A toy robot's right arm is a hollow forearm and hand in a fixed pose, split front from rear. This is the front half. Measure from the shoulder's centre; "in" is toward the torso.

- The arm turns on a 9 mm shaft that comes from the torso. The shaft has an 11.4 mm collar from 7.8 to 6.3 in, an O-ring of 2 mm cord in an 8.2 mm groove from 6.3 to 3.6 in, and a 9.8 mm tip that ends 3.5 out.
- The arm stays where a child puts it, and slips at roughly 20 mN m.
- Swung backward, it stops at 35° against a flat on the torso 5.9 above the axis, from 9.9 to 13.6 in. There it takes 0.34 N m.
- A 90 N outward pull doesn't free it.
- The rear half's 2.3 x 8 tapping screws come forward at 13.5 out, 14 down, and 14.5 out, 45 down. Its 7.6 mm pillars meet this half 2.3 in front of the parting, with sockets 0.8 deep for 5 mm bosses.
- A shoulder cap has a tongue 7 x 1.8 for the top, from 5.5 in to 1.5 out.
- About 50 down, the hip reaches to 0.5 in.

200,000 a year.

The shoulder decides this part. The ball's wall closes round the 9 mm shaft with a 9.2 mm hole, so the 11.4 mm collar can't pass: together with the rear half, 36 mm² of ring area takes 90 N at 2.5 MPa.

For the friction, a rib inside has a half seat for the O-ring. Its arc is centred 1.2 mm past the parting, so with the rear half it forms an oval. The ring is squeezed by 12% in front and is free above and below, which keeps the slip low. A second rib carries the shaft's tip.

A slanted lug on the ball lies flat on the torso's pad at 35° and takes the child's twist as a face, not an edge.

I mould it in ABS with 1.6 mm walls, 2.4 at the forearm's raised armour and 3.2 at the hand's raised plate, with forearm, hand and fingers in one. The thumb ends about 0.5 mm outside the shoulder's centre, which leaves 1 mm to the hip. Two bosses with pilots take the screws, and a notch in the top takes the cap's tongue.

CAD program (FreeCAD, mm):

```python
"""Right arm front."""

import math
import FreeCAD as App
import Part
from FreeCAD import Vector

ARM_SET = 0.08
WALL = 1.6
DRAFT = 1
PILOT_D, BOSS_D = 1.85, 5
BALL = [(-9.7, 0, 0), (-9.7, 5, 0), (-9.2, 11.2, 1.5), (0, 13.6, 14), (11.8, 7.5, 7), (12.3, 0, 0)]  # x, radius
FOREARM = [(-34.5, 2.8, 28.5, 11.8, 2.8), (-29, 2, 29.5, 12.4, 2.7), (-22, 0.5, 30.3, 12.8, 2.5), (-12, -0.5, 28.3, 12.5, 2.3), (-4, -0.5, 23.5, 11, 2.2), (1.5, -0.5, 17.5, 8.8, 2.1), (6.5, -0.5, 9, 5, 2.1)]
ARMOUR, ARMOUR_H = [(4.5, -29, 4), (36, -29, 0), (36, 12, 0), (8, 12, 0), (3.5, -14, 6)], 0.8
FLASH = [(9, -24, 1), (28, -24, 2), (27.5, -14, 2), (18, -19.8, 12), (9, -21.5, 0.8)]
HAND = [(-60.5, 6, 25.5, 10.3, 3.4), (-47, 2.6, 26.6, 11, 3.4), (-41, 2.5, 26.6, 11, 3.2), (-35, 6, 25.8, 9.6, 3), (-30, 8, 24.5, 8.6, 3)]
KNUCKLES = [(-4, -44.5, 0), (21, -62, 0), (34, -62, 0), (34, -25, 0), (-4, -25, 0)]
HAND_PLATE, HAND_PLATE_H = [(20.3, -55, 1.5), (33, -55, 0), (33, -38.5, 0), (21.8, -38.5, 1.5)], 1.6
FINGER_D = (4.4, 3.6)  # root, tip
FINGERS = [((16.5, -5.5, -57), (8.8, -5.5, -61.3)), ((13.5, 0, -53.5), (8, 0, -57))]
THUMB = ((5.6, -4, -46.3), (2.3, -4, -52.3))
X, Y, Z = Vector(1, 0, 0), Vector(0, 1, 0), Vector(0, 0, 1)
FRONT = Vector(0, -1, 0)


def tan(degrees):
    return math.tan(math.radians(degrees))


def cos(degrees):
    return math.cos(math.radians(degrees))


def oblong(u0, u1, v0, v1, r=0):
    return [(u0, v0, r), (u1, v0, r), (u1, v1, r), (u0, v1, r)]


def outline(points, at, across, up, grow=0):
    """A closed wire, grown all round: a polygon of (u, v, corner radius), u running across and v up from at."""
    spots = [Vector(p[0], p[1], 0) for p in points]
    threes = list(zip(spots[-1:] + spots[:-1], spots, spots[1:] + spots[:1]))
    hand = math.copysign(1, sum(b.cross(c).z for _, b, c in threes))  # 1 if they run counter-clockwise

    def place(p):
        return at + across * p.x + up * p.y

    corners = []
    for (a, b, c), point in zip(threes, points):
        come, go = (b - a).normalize(), (c - b).normalize()
        turn = math.atan2(come.cross(go).z, come.dot(go))
        tip = b + (come + go).normalize().cross(Z) * (hand * grow / math.cos(turn / 2))
        r = max(point[2] + grow * hand * math.copysign(1, turn), 0.1) if point[2] else 0
        leg = r * math.tan(abs(turn) / 2)
        middle = tip + (go - come).normalize() * (r * (1 / math.cos(turn / 2) - 1))
        corners.append((place(tip - come * leg), place(middle), place(tip + go * leg), r))
    edges = []
    for (start, middle, end, r), following in zip(corners, corners[1:] + corners[:1]):
        if r:
            edges.append(Part.Arc(start, middle, end).toShape())
        edges.append(Part.LineSegment(end, following[0]).toShape())
    return Part.Wire(edges)


def prism(points, start, end, grow=0, draft=DRAFT):
    """The outline of (x, z) drawn to the front; it narrows by the draft from start to end."""
    first = outline(points, FRONT * start, X, Z, grow)
    last = outline(points, FRONT * end, X, Z, grow - abs(end - start) * tan(draft))
    return Part.makeLoft([first, last], True, True)


def turned(points, at, way, seam, wall=0):
    """A round body from its section of (place along the axis, radius, corner radius); with a wall, the room inside it."""
    way = Vector(way).normalize()
    points = [(p[0], p[1] or -wall, (*p, 0)[2]) for p in points]
    return Part.Face(outline(points, at, way, seam, -wall)).revolve(at, way, 360)


def spline(points, start, end):
    """A smooth cubic curve through points at even parameters, with its derivatives at the start and the end."""
    last = len(points) - 1
    poles = [points[0], points[0] + start * (1 / 3), *points[1:-1], points[-1] - end * (1 / 3), points[-1]]
    for _ in range(50):
        for k in range(1, last):
            before, after = 3 if k == 1 else 2, 3 if k == last - 1 else 2
            poles[k + 1] = (points[k] * 12 - poles[k] * before - poles[k + 2] * after) * (1 / (12 - before - after))
    curve = Part.BSplineCurve()
    curve.buildFromPolesMultsKnots(poles, [4] + [1] * (last - 1) + [4], [float(k) for k in range(last + 1)], False, 3)
    return curve.toShape()


def section(x, y0, y1, high, n, base, slope):
    """Half a section at x: y0 to y1 wide on its base line, reaching to high. n: 2 an ellipse, 4 full. It leans in from the base by slope, the draft.
    The rows' x rises along z, their width runs along x and their height along y."""
    y, half, tall = (y0 + y1) / 2, (y1 - y0) / 2, high - base
    lean = min(slope * abs(tall), 0.6 * half)
    turns = [k * math.pi / 200 for k in range(201)]
    rise = [abs(math.sin(t)) ** (2 / n) if 0 < k < 200 else 0 for k, t in enumerate(turns)]
    fine = [(y + (half - lean * r) * math.copysign(abs(math.cos(t)) ** (2 / n), math.cos(t)), base + tall * r) for t, r in zip(turns, rise)]
    run = [0]
    for a, b in zip(fine, fine[1:]):
        run.append(run[-1] + math.dist(a, b))
    points, i = [fine[0]], 0
    for k in range(1, 12):
        s = run[-1] * k / 12
        while run[i + 1] <= s:
            i += 1
        f = (s - run[i]) / (run[i + 1] - run[i])
        points.append([a + (b - a) * f for a, b in zip(fine[i], fine[i + 1])])
    points.append(fine[-1])
    ways = [Vector(-lean, way * tall, 0).normalize() * (run[-1] / 12) for way in (1, -1)]
    curve = spline([Vector(p[0], p[1], x) for p in points], *ways)
    return Part.Wire([curve, Part.makeLine(Vector(y0, base, x), Vector(y1, base, x))])


def closing(row, depth):
    """Rows that close an end over depth, flat with a rounded edge."""
    x, y0, y1, high, n = row
    rows = []
    for f in (0.15, 0.3, 0.45, 0.6, 0.72, 0.83, 0.92, 0.98, 1):
        edge = depth * (1 - f)
        rows.append((x + depth * (1 - math.sqrt(1 - f * f)), y0 + edge, y1 - edge, high - edge, n))
    return rows


def even(rows, count=16):
    """Rows at even steps, on curves that pass through the given ones and never overshoot them."""
    steps = [math.hypot(b[0] - a[0], max(abs(v - u) for u, v in zip(a[1:4], b[1:4]))) for a, b in zip(rows, rows[1:])]
    rates = [[(v - u) / h for u, v in zip(a, b)] for a, b, h in zip(rows, rows[1:], steps)]
    slopes = [rates[0], *([2 * p * q / (p + q) if p * q > 0 else 0 for p, q in zip(a, b)] for a, b in zip(rates, rates[1:])), rates[-1]]
    out = []
    for i in range(count):
        s, k = i * sum(steps) / (count - 1), 0
        while k < len(steps) - 1 and s > steps[k]:
            s, k = s - steps[k], k + 1
        t, h = s / steps[k], steps[k]
        out.append([(1 + 2 * t) * (1 - t) ** 2 * a + t * (1 - t) ** 2 * h * p + t * t * (3 - 2 * t) * b + t * t * (t - 1) * h * q for a, b, p, q in zip(rows[k], rows[k + 1], slopes[k], slopes[k + 1])])
    return out


def body(rows, depth, wall=0):
    """The front half of a smooth body through rows, its start closed over depth. With a wall: the room inside it, which reaches 1 past the parting;
    with a negative wall: a skin that stands proud."""
    rows = even(closing(rows[0], depth) + rows[1:])
    near = [(rows[max(k - 1, 0)], rows[min(k + 1, len(rows) - 1)]) for k in range(len(rows))]
    base = 1 if wall > 0 else 0
    wires = []
    for row, (a, b) in zip(rows, near):
        step, rises = b[0] - a[0], (a[1] - b[1], b[2] - a[2], b[3] - a[3])
        mean = sum(rises) / 3
        slant = math.hypot(step, mean)
        inward = [wall * (math.hypot(step, rise) * slant - rise * mean) / (step * slant) for rise in rises]
        steep = min(math.hypot(1, max(map(abs, rises[:2])) / step), 4)
        wires.append(section(row[0] + wall * mean / slant, row[1] + inward[0], row[2] - inward[1], inward[2] - row[3], row[4], base, tan(1.5) * steep))
    return Part.makeLoft(wires, True, False, False, 8)


def boss(at, length=12):
    return Part.makeCone(BOSS_D / 2, BOSS_D / 2 + length * tan(0.6), length, at, FRONT)


def pilot(at, depth=7):
    return turned([(-0.2, 0), (-0.2, PILOT_D / 2 + 0.5), (0.3, PILOT_D / 2), (depth, PILOT_D / 2 - depth * tan(0.6)), (depth, 0)], at, FRONT, X)


def rib(points, tip, root):
    """A rib or pad that thickens from its tip to its root."""
    return prism(points, tip, root, draft=-0.6)


def beside(wall=0):
    """All that lies in front of the parting y = 0."""
    return Part.makeBox(198, 100 if wall > 0 else 99, 298, Vector(-99, -99, -99))


def forearm(wall=0):
    return body(FOREARM, 2.5, wall)


def palm(wall=0):
    return body(HAND, 8, wall)


def arm(wall=0):
    ball = turned(BALL, Vector(0, 0, 0), X, Y, wall).common(beside(wall))
    hand = palm(wall).common(prism(KNUCKLES, -2, 15, -wall, 0.5))
    return ball.fuse([forearm(wall), hand]).removeSplitter()


def finger(root, tip):
    length = math.dist(root, tip)
    return turned([(0, 0), (0, FINGER_D[0] / 2), (length + FINGER_D[1] / 2, FINGER_D[1] / 2, 1.7), (length + FINGER_D[1] / 2, 0)], Vector(*root), Vector(*tip) - Vector(*root), Y)


SHAFT_D = 9
ARM_POSE, PAD_TOP = 35, 5.9  # an arm can be posed so far each way, until a lug under its cap lies on the flat top of the shoulder's pad
RING_GROOVE = (-6.3, -3.6, 8.2)
SHAFT_TIP = (3.5, 9.8)
RING_SEAT_D, RING_SEAT_OVAL, TIP_RIB_X = 11.7, 1.2, 1.7  # the seat's width; each half's arc has its centre this far past the parting
ARM_SCREWS = [Vector(x, -2.3, z) for x, z in ((13.5, -14), (14.5, -45))]
TONGUE = (-5.5, 1.5, 0.9)  # the shoulder cap's: from x, to x, half thickness


def arm_notches():
    shaft = Part.makeCylinder((SHAFT_D + 0.2) / 2, 4, Vector(-11, 0, ARM_SET), X)
    tongue = Part.makeBox(TONGUE[1] - TONGUE[0] + 0.2, 2 * TONGUE[2] + 0.2, 6.5, Vector(TONGUE[0] - 0.1, -TONGUE[2] - 0.1, 8.5))
    return [shaft, tongue]


def arm_lug():
    """Its slanted face lies flat on the pad at the end of the arm's swing."""
    apex, reach = PAD_TOP / cos(ARM_POSE), 7
    corners = [(0, apex), (-reach, apex + reach * tan(ARM_POSE)), (-reach, 14), (0, 14), (0, apex)]
    wedge = Part.Face(Part.makePolygon([Vector(-13, y, z) for y, z in corners])).extrude(Vector(7, 0, 0))
    return wedge.common(turned([(-12, 0), (-11.7, 11.5), (-7, 11.9), (-7, 0)], Vector(0, 0, 0), X, Y))


def arm_half():
    """Ball, forearm and hand with their plates and fingers, the stop's lug, and two ribs with the half seats of the O-ring and the shaft's tip."""
    armour = forearm(-ARMOUR_H).common(prism(ARMOUR, 0, 16))
    hand_plate = palm(-HAND_PLATE_H).common(prism(HAND_PLATE, 0, 16))
    skin = arm().fuse([armour, hand_plate]).removeSplitter()
    skin = skin.fuse([arm_lug(), *[finger(*f).common(beside()) for f in [*FINGERS, THUMB]]]).removeSplitter()
    seats = [(RING_GROOVE[0] + 0.35, RING_GROOVE[1] - 0.35, (RING_SEAT_OVAL, 0), RING_SEAT_D + 2 * RING_SEAT_OVAL), (TIP_RIB_X, TIP_RIB_X + 1.2, (0, -ARM_SET), SHAFT_TIP[1] + 0.1)]
    ribs = [rib(oblong(x0, x1, -8.2, 8.2), -1.2, 14).cut(Part.makeCylinder(d / 2, 4, Vector(x0 - 1, *centre), X)) for x0, x1, centre, d in seats]
    room = arm(WALL).cut([*ribs, *[boss(s) for s in ARM_SCREWS]])
    return skin.cut(room).cut(arm_notches())


def make_left_arm_front():
    front = arm_half()
    front = front.cut(prism(FLASH, 2, 16, draft=-DRAFT).cut(forearm(0.4 - ARMOUR_H)))
    front = front.cut([pilot(s) for s in ARM_SCREWS])
    return front.removeSplitter()


result = make_left_arm_front().mirror(Vector(0, 0, 0), X)
Part.show(result)
```
